- Grey cover on the outer side of a toy robot's white right thigh. It also hides the hip screw and keeps it from falling out if it works loose.
- Datum: y back from the hip axis, z above the floor, depth outward from the thigh's seam.
- Thigh surface: a nearly flat face whose depth falls from 22.5 mm at z = 112 to 21 at 128, 19.4 at 140, 16.8 at 156 and 13.3 at 174.
- The thigh has two 2.55 mm holes along the depth axis, at (y, z) = (−6, 130) and (−4, 150).
- Hip screw: M3 pan head (ISO 7045) with a No. 1 cross recess, at (0, 165), head 5.6 mm in diameter, top at depth 12.2, in an open recess. A screwdriver must still reach it.
- Knee disc of the shin: radius 15.1 mm about (−7, 99), standing out to depth 26. It turns 5 degrees each way.
- 100,000 a year.

Access to the hip screw shapes this cover. I put a hole over it, 4.9 mm wide at the underside and 5.0 mm at the face: the 5.6 mm head does not pass, so a loose screw stays inside. The driver sets the width: a No. 1 cross-head usually has a 4.5 mm shank, which passes with 0.4 mm to spare, so the screw can be tightened with the cover in place. For a 3.7 mm hole that shank would be 0.8 mm too thick, and a No. 0 would slip in the recess.

The underside copies the thigh's surface with a 0.08 mm gap for cement. The panel stands about 3.4 mm proud, and its edges slope by 10 degrees, which gives a soft border and easy release from the mould. Its lower edge passes above the knee disc with more than 3 mm between them, so the knee can move freely.

Two 2.4 mm pegs go 3 mm into the thigh's holes and fix place and angle while the cement sets. Pegs, screw hole and edges all follow one direction, so a simple mould makes it. The colour is in the ABS, where scratches don't show white.

The part in CadQuery (millimetres):

```python
"""Right thigh panel."""

import math
from itertools import accumulate
import cadquery as cq

LEAN = math.tan(math.radians(2.5))  # draft of the shells' sides
END_LEAN = math.tan(math.radians(1.5))  # draft of their ends
CEMENT = 0.08  # gap under a cemented panel
PEG = 2.4  # pegs of the panels
HIP = (0, 165)


def chamfered(front, back, depth):
    """A half section with a crowned face and a chamfer at each edge."""
    first, last = 0.78 * depth, 0.65 * depth
    a, b = front + 0.13 * (back - front), back - 0.17 * (back - front)
    return [(front, 0), (front + LEAN * first, first), (a, depth - 0.4), ((a + b) / 2, depth + 0.1), (b, depth - 0.4), (back - LEAN * last, last), (back, 0)]


class Form:
    """A sculpted body: rows of (place, sizes of the section), joined by curves that never overshoot them.
    blend rounds the section's corners."""

    def __init__(self, section, rows, blend=2.5, step=3.0):
        self.blend = blend
        self.start, self.end = rows[0][0], rows[-1][0]
        steps = [math.hypot(b[0] - a[0], max(abs(q - p) for p, q in zip(a[1:], b[1:]))) for a, b in zip(rows, rows[1:])]
        rates = [[(q - p) / h for p, q in zip(a, b)] for a, b, h in zip(rows, rows[1:], steps)]
        slopes = [rates[0], *([2 * p * q / (p + q) if p * q > 0 else 0 for p, q in zip(a, b)] for a, b in zip(rates, rates[1:])), rates[-1]]
        run, count, self.fine = [0, *accumulate(steps)], min(max(round(sum(steps) / step), 8), 44), []
        for i in range(8 * count + 1):
            s = run[-1] * i / (8 * count)
            k = max(j for j in range(len(steps)) if run[j] <= s)
            t, h = (s - run[k]) / steps[k], steps[k]
            row = [
                (1 + 2 * t) * (1 - t) ** 2 * a + t * (1 - t) ** 2 * h * p + t * t * (3 - 2 * t) * b + t * t * (t - 1) * h * q
                for a, b, p, q in zip(rows[k], rows[k + 1], slopes[k], slopes[k + 1])
            ]
            self.fine.append((row[0], section(*row[1:])))

    def corners(self, place):
        place = min(max(place, self.start), self.end)
        (a, low), (b, high) = next((p, q) for p, q in zip(self.fine, self.fine[1:]) if q[0] >= place - 1e-9)
        t = (place - a) / (b - a)
        return [cq.Vector(p[0] + (q[0] - p[0]) * t, p[1] + (q[1] - p[1]) * t) for p, q in zip(low, high)]

    def offset(self, place, proud):
        """The section's corners, moved out by proud, measured square to the surface."""
        here = self.corners(place)
        normals = [cq.Vector((b - a).y, -(b - a).x).normalized() for a, b in zip(here, here[1:])]
        near = [(-proud * math.cos(t), self.corners(place + proud * math.sin(t))) for t in (k * math.pi / 14 for k in range(-6, 7))]
        out = []
        for k, p in enumerate(here):
            a, b = normals[max(k - 1, 0)], normals[min(k, len(normals) - 1)]
            along_a, along_b = (min(reach + (other[k] - p).dot(n) for reach, other in near) for n in (a, b))
            mean, turn = a + b, a - b
            out.append(p + mean * ((along_a + along_b) / mean.dot(mean)) + turn * ((along_a - along_b) / (turn.dot(turn) + 0.15)))
        for order, way in ((range(len(out) // 2), 1), (range(len(out) - 1, len(out) // 2, -1), -1)):  # the draft holds here too
            for k in order:
                least = out[k].x + way * max(0.8 * LEAN * (out[k + way].y - out[k].y), 0.02)
                if way * (out[k + way].x - least) < 0:
                    out[k + way] = cq.Vector(least, out[k + way].y)
        return out

    def control_points(self, place, proud):
        """The control points of a section; they run on past the parting."""
        p = self.offset(place, proud)
        past = 2.4 + 0.2 * proud
        ends = [cq.Vector(q.x + way * LEAN * (past + q.y), -past) for q, way in ((p[0], -1), (p[-1], 1))]
        p = [ends[0], *p[1:-1], ends[1]]

        def toward(a, b):
            return a + (b - a).normalized() * min(self.blend, (b - a).Length / 3)

        rounded = [p[0], toward(p[0], p[1])]
        for a, b, c in zip(p, p[1:], p[2:]):
            rounded += [toward(b, a), b, toward(b, c)]
        return rounded + [toward(p[-1], p[-2]), p[-1]]

    def body(self, proud):
        """The body of the form, grown by proud."""
        first, last, zone = self.start - proud, self.end + proud, (self.end - self.start) / 4
        wires = []
        for place, _ in self.fine[::8]:
            place = first + (place - self.start) * (last - first) / (self.end - self.start)
            tilt = END_LEAN * (max(1 - (place - first) / zone, 0) - max(1 - (last - place) / zone, 0))
            curve = control_spline([cq.Vector(q.y, q.x, place + tilt * q.y) for q in self.control_points(place, proud)])
            wires.append(cq.Wire.assembleEdges([curve, cq.Edge.makeLine(curve.endPoint(), curve.startPoint())]))
        return cq.Solid.makeLoft(wires)


def control_spline(p):
    """A uniform cubic spline with the control points p."""
    knots = [(a + b * 4 + c) * (1 / 6) for a, b, c in zip(p[2:], p[3:], p[4:-2])]
    second = p[1] * (1 / 4) + p[2] * (7 / 12) + p[3] * (1 / 6)
    last_but_one = p[-2] * (1 / 4) + p[-3] * (7 / 12) + p[-4] * (1 / 6)
    points = [p[0], second, *knots, last_but_one, p[-1]]
    return cq.Edge.makeSpline(
        points,
        tangents=[(p[1] - p[0]) * 3, (p[-1] - p[-2]) * 3],
        parameters=[float(k) for k in range(len(points))],
        scale=False,
    )


def rounded_outline(outline, depth, grow):
    """A wire through (u, v, corner radius) corners, counterclockwise, offset outward by grow."""
    p = [cq.Vector(u, v) for u, v, _ in outline]
    corners = []
    for k, here in enumerate(p):
        a, b = (here - p[k - 1]).normalized(), (p[(k + 1) % len(p)] - here).normalized()
        bend = math.atan2(a.cross(b).z, a.dot(b))
        here = here + cq.Vector(a.y + b.y, -a.x - b.x) * (grow / (1 + a.dot(b)))
        r = outline[k][2] + grow * math.copysign(1, bend)
        leg = r * math.tan(abs(bend) / 2)
        arc = (here - a * leg, here + (b - a).normalized() * (r / math.cos(bend / 2) - r), here + b * leg)
        corners.append([cq.Vector(depth, q.x, q.y) for q in arc])
    edges = []
    for c, following in zip(corners, corners[1:] + corners[:1]):
        edges += [cq.Edge.makeThreePointArc(*c), cq.Edge.makeLine(c[2], following[0])]
    return cq.Wire.assembleEdges(edges)


def panel(form, outline, thick, pegs, draft=10, holes=()):
    """A coloured panel that follows a shell's surface, with two pegs into it."""
    seat = form.body(CEMENT)
    depths = []
    for u, v in pegs:
        line = cq.Edge.makeLine(cq.Vector(0, u, v), cq.Vector(50, u, v))
        depths.append(max(q.X for q in line.intersect(seat).Vertices()))
    middle = sum(depths) / len(depths)
    lean = math.tan(math.radians(draft))
    prism = cq.Solid.makeLoft(
        [rounded_outline(outline, middle - 14, 14 * lean), rounded_outline(outline, middle + 10, -10 * lean)], True
    )
    part = cq.Workplane(obj=form.body(thick)).intersect(cq.Workplane(obj=prism)).cut(cq.Workplane(obj=seat))
    for hole in holes:
        part = part.cut(cq.Workplane(obj=hole))
    for (u, v), d in zip(pegs, depths):
        part = part.union(cq.Workplane("YZ", origin=(d - 3, u, v)).circle(PEG / 2).extrude(3 + thick / 2))
    return part


THIGH_LOW = 101
THIGH_ROWS = [  # z, front, back, outer depth
    (THIGH_LOW, -37, 12.5, 21), (104, -38, 13, 22), (112, -37, 14.5, 22.5), (128, -33.5, 17.5, 21), (134, -32, 18.5, 20.2), (140, -30, 19.5, 19.4),
    (148.5, -27.5, 20, 18), (156, -24.5, 20, 16.8), (165, -21, 19.5, 15.3), (174, -17, 16, 13.3), (179.5, -11.5, 11.5, 10.5), (182, -7, 7, 7.5)]
THIGH = Form(chamfered, THIGH_ROWS, blend=2)
THIGH_PANEL, THIGH_PANEL_PEGS = [(-24, 110, 2), (-16, 117, 3), (6, 119, 4), (10, 150, 8), (8, 173, 4), (-9, 174, 4), (-19, 148, 8)], [(-6, 130), (-4, 150)]

# over the hip screw: passes its driver's 4.5 mm shank, but not its 5.6 mm head
hip_hole = cq.Solid.makeCone(2.4, 2.4 + 15 * math.tan(math.radians(0.7)), 15, cq.Vector(10, *HIP), cq.Vector(1, 0, 0))

piece = panel(THIGH, THIGH_PANEL, 3.4, THIGH_PANEL_PEGS, holes=[hip_hole])

result = piece.mirror("YZ")
```
